On a robot's tool flange, a bracket of flat plates holds a welding head and a bar for its optical fibre. This part is the upright rib that ties the bracket's top plate to its front plate, on the side away from the head.

Origin: centre of the flange's face; y rearward, z up.
- Top plate: underside at z = −10, reaching from y = −67 to 95, with 5.5 mm holes at y = −44 and 60.
- Front plate: rear face at y = −57, reaching down to z = −114, with 5.5 mm holes at z = −100 and −70.
- All four holes lie in the rib's middle plane.
- A snagged fibre tilts the front plate with 19 N·m, this rib's share.
- Every gram counts against the robot's payload.
- Yearly need: 200.

The rib has to join two plates at right angles and weigh little. A flat piece of 10 mm 6061 does it. Its thickness takes M5 threads straight into the edges, so no angles or nuts are needed.

The tilt of 19 N·m on two screws 30 mm apart pulls one of them with about 630 N, or 45 MPa in an M5. The threads are 11 mm deep at the front and 13 at the top.

The outline is cut off along a slope from the foot of the front plate to the rear of the top plate, as the corner beyond it would carry nothing. A three-cornered opening takes out another 80 g of about 250, and leaves at least 14 mm of metal along the slope. The laser cuts both in one go; only the four threads are added.

The model, in FreeCAD:

```python
"""Gusset, drawn with its middle plane on x = 0; in the bracket that plane stands at x = 35 from the flange's centre. y and z are the bracket's."""

import math
import FreeCAD as App
import Part
from FreeCAD import Vector

PITCH = {3: 0.5, 4: 0.7, 5: 0.8, 6: 1, 8: 1.25, 10: 1.5, 12: 1.75, 16: 2}
TAP_DRILL = {3: 2.5, 4: 3.3, 5: 4.2, 6: 5, 8: 6.8, 10: 8.5, 12: 10.2, 16: 14}


def grid_of(us, vs):
    return [(u, v) for u in us for v in vs]


BRACKET_Y = (-67, 95)
BRACKET_Z = (-114, -10, 4)
BRACKET_T = 10
BRACKET_TOP_SCREWS = grid_of((-35, 35), (-44, 60))
BRACKET_FRONT_SCREWS = grid_of((-35, 35), (-100, -70))


def outline(points, x):
    """A face at x inside the corners (y, z) or (y, z, radius)."""
    at, arcs = [Vector(x, p[0], p[1]) for p in points], []
    for k, p in enumerate(points):
        if len(p) < 3:
            arcs.append((at[k],))
            continue
        back = (at[k - 1] - at[k]).normalize()
        on = (at[(k + 1) % len(at)] - at[k]).normalize()
        r, half = p[2], back.getAngle(on) / 2
        arcs.append((
            at[k] + back * (r / math.tan(half)),
            at[k] + (back + on).normalize() * (r / math.sin(half) - r),
            at[k] + on * (r / math.tan(half)),
        ))
    edges = []
    for arc, following in zip(arcs, arcs[1:] + arcs[:1]):
        if len(arc) == 3:
            edges.append(Part.Arc(*arc).toShape())
        edges.append(Part.LineSegment(arc[-1], following[0]).toShape())
    return Part.Face(Part.Wire(edges))


def slab(points, start, end):
    """Extrudes an outline between two heights along x."""
    return outline(points, start).extrude(Vector(end - start, 0, 0))


def tap(shape, m, mouth, direction, depth):
    """Blind threads, drilled three pitches deeper."""
    shape = shape.cut(Part.makeCylinder(m / 2, depth, mouth, direction))
    return shape.cut(Part.makeCylinder(TAP_DRILL[m] / 2, depth + 3 * PITCH[m], mouth, direction))


def gusset_blank():
    low, high, _ = BRACKET_Z
    front = BRACKET_Y[0] + BRACKET_T
    blank = slab([(front, low), (front + 16, low), (BRACKET_Y[1], high - 10), (BRACKET_Y[1], high), (front, high)], -BRACKET_T / 2, BRACKET_T / 2)
    for _, y in BRACKET_TOP_SCREWS[:2]:
        blank = tap(blank, 5, Vector(0, y, high), Vector(0, 0, -1), 13)
    for _, z in BRACKET_FRONT_SCREWS[:2]:
        blank = tap(blank, 5, Vector(0, front, z), Vector(0, 1, 0), 11)
    return blank


gusset = gusset_blank()
gusset = gusset.cut(slab([(-38, -92, 6), (58, -28, 3), (-38, -28, 6)], -BRACKET_T, BRACKET_T))

result = gusset
Part.show(result)
```
